Three sheaves hang under the head of a stacker's lifting mast, each on a pin between two of these pieces. Two sheaves carry lifting chains and the third only a cable; all use the same piece.

1. The pin is 25 mm thick and its axis lies 105 mm below the head plate, from which this piece hangs.
2. The pieces of a pair stand 34 mm apart.
3. The pin slides in from one side when all else is finished. Its head has a 5 mm dowel, 19 mm to one side of the axis and level with it, that must find a hold here so that the pin can't turn.
4. Each piece takes up to 10 kN, straight down.
5. Needed: 1,200 a year.

It's a plain hanger, so I cut it from 10 mm S355 plate, 70 mm wide and 140 mm long, with its lower corners rounded to 30 mm.

Across the pin, the two holes leave 39.5 mm of width, so 10 kN gives 25 MPa; the pin presses with 40 MPa. That's low, but the width also gives the weld 70 mm on the head plate and leaves metal outside the dowel.

The pin hole is drilled to 25.25 mm, not to a tight fit. Each pair is welded on a mandrel that lines the holes up, and the play lets the pin slide in later. The dowel's hole has the same 0.25 mm. Both are masked for powder coating, and the small plates are tumbled to break their edges.

The part in CadQuery (millimetres):

```python
"""Sheave lug."""

import cadquery as cq

RAIL_L = 1965
INNER_Z = 85
HEAD_Z = INNER_Z + RAIL_L
SHEAVE_Z = 1945
LUG_T = 10
KEEPER_SPOT = (19, 0)


def make_sheave_lug():
    top = HEAD_Z - SHEAVE_Z
    return (
        cq.Workplane("XZ")
        .polyline([(-35, top), (-35, -35), (35, -35), (35, top)])
        .close()
        .extrude(LUG_T / 2, both=True)
        .faces("<Z")
        .edges("|Y")
        .fillet(30)
        .faces("<Y")
        .workplane(origin=(0, 0, 0))
        .hole(25.25)  # each pair is welded on a mandrel, and the pin slips in
        .pushPoints([KEEPER_SPOT])
        .hole(5.25)
    )


result = make_sheave_lug()
```
